This part closes the rear end of a pipette's 13 mm motor over a spinning notched disc, keeps that disc on its shaft, and carries the brake solenoid and the counting sensor. Taken from the motor's rear face and axis, the disc is 11.6 mm across at 2.5 to 3.5 mm and its hub ends at 5 mm; the solenoid, 7 mm across, stands 3.2 mm to the left with its lower face at 6.7 mm, and goes in from above with a pad, 2.6 mm over its rounded corners, already on its pin; the optical fork, 4 mm thick, fills 0.5 to 5.5 mm on the right, from 3.7 to 9.1 mm out. Two motor terminals, 2.8 mm over both, rise 1.5 mm at 5 mm to the left, where their leads must leave; front and rear room ends 8.2 mm from the axis, loads are slight, and the yearly need is 20,000.

Everything in this cup works against the disc, so all heights are set from one face. An inner ledge, 0.4 mm wide, rests on the motor's end, and a 2.5 mm skirt slips over the motor with room for a film of adhesive.

PC-ABS is rigid and bonds well, which suits a part that is glued to the motor and has solenoid and fork glued into it. Moulding forms all the seats at once.

The deck starts at 5.5 mm, 0.5 mm above the hub, so the disc cannot work its way off the shaft. It is 1.2 mm thick, which puts the solenoid's seat at 6.7 mm. A socket 2.5 mm deep holds the solenoid upright, and a 3.2 mm hole below lets the pad through.

The fork's 4.1 mm slot is open to the side and through the deck, so the tool needs no slide for it. A notch on the left, 3.4 mm wide and open up to 2 mm above the motor's end, lets the leads out. The outer wall ends at 7.74 mm radius, inside the 8.2 mm allowed.

CAD program (build123d, mm):

```python
"""Brake cup. Built on the motor's rear face."""

from build123d import *

CUT = Mode.SUBTRACT
DRAFT = 0.6
MOTOR_D = 13
CUP_DECK = 5.5
CUP_WALL = 1.2
FORK_X = 9.1
BRAKE_R = 3.2
BRAKE_PAD = (2.4, 2.4, 1)
SOLENOID_D = 7


def turned(*points):
    """A round body about Z from its outline as (radius, height)."""
    with BuildPart() as part:
        with BuildSketch(Plane.XZ):
            Polygon(*points, align=None)
        revolve(axis=Axis.Z)
    return part.part


def tube(d, bore, z0, z1):
    return turned((bore / 2, z0), (d / 2, z0), (d / 2, z1), (bore / 2, z1))


def fork_seat():
    with BuildPart() as part:
        with BuildSketch(Plane.XY.offset(0.5)):
            with Locations((FORK_X - 2.6, 0)):
                Rectangle(6, 4.1)
        extrude(amount=CUP_DECK + CUP_WALL, taper=-DRAFT)
    return part.part


r, socket, deck = MOTOR_D / 2 + 0.04, SOLENOID_D / 2 + 0.04, CUP_DECK + CUP_WALL
with BuildPart() as part:
    add(turned((r + 0.04, -2.5), (r + CUP_WALL - 0.12, -2.5), (r + CUP_WALL, CUP_DECK), (r + CUP_WALL - 0.03, deck), (0, deck), (0, CUP_DECK), (r - 0.47, CUP_DECK), (r - 0.4, 0), (r, 0)))
    with Locations((-BRAKE_R, 0)):
        add(turned((0, CUP_DECK), (socket + CUP_WALL, CUP_DECK), (socket + CUP_WALL - 0.1, deck + 2.5), (0, deck + 2.5)))
        add([turned((0, deck), (socket, deck), (socket + 0.05, deck + 3), (0, deck + 3)), tube(BRAKE_PAD[0] + 0.8, 0, CUP_DECK, deck)], mode=CUT)
    add(fork_seat(), mode=CUT)
    with BuildSketch(Plane.XY.offset(2)):  # way out for the motor's leads
        with Locations((-r, 0)):
            Rectangle(4, 3.4)
    extrude(amount=-5, taper=-DRAFT, mode=CUT)

result = part.part
```
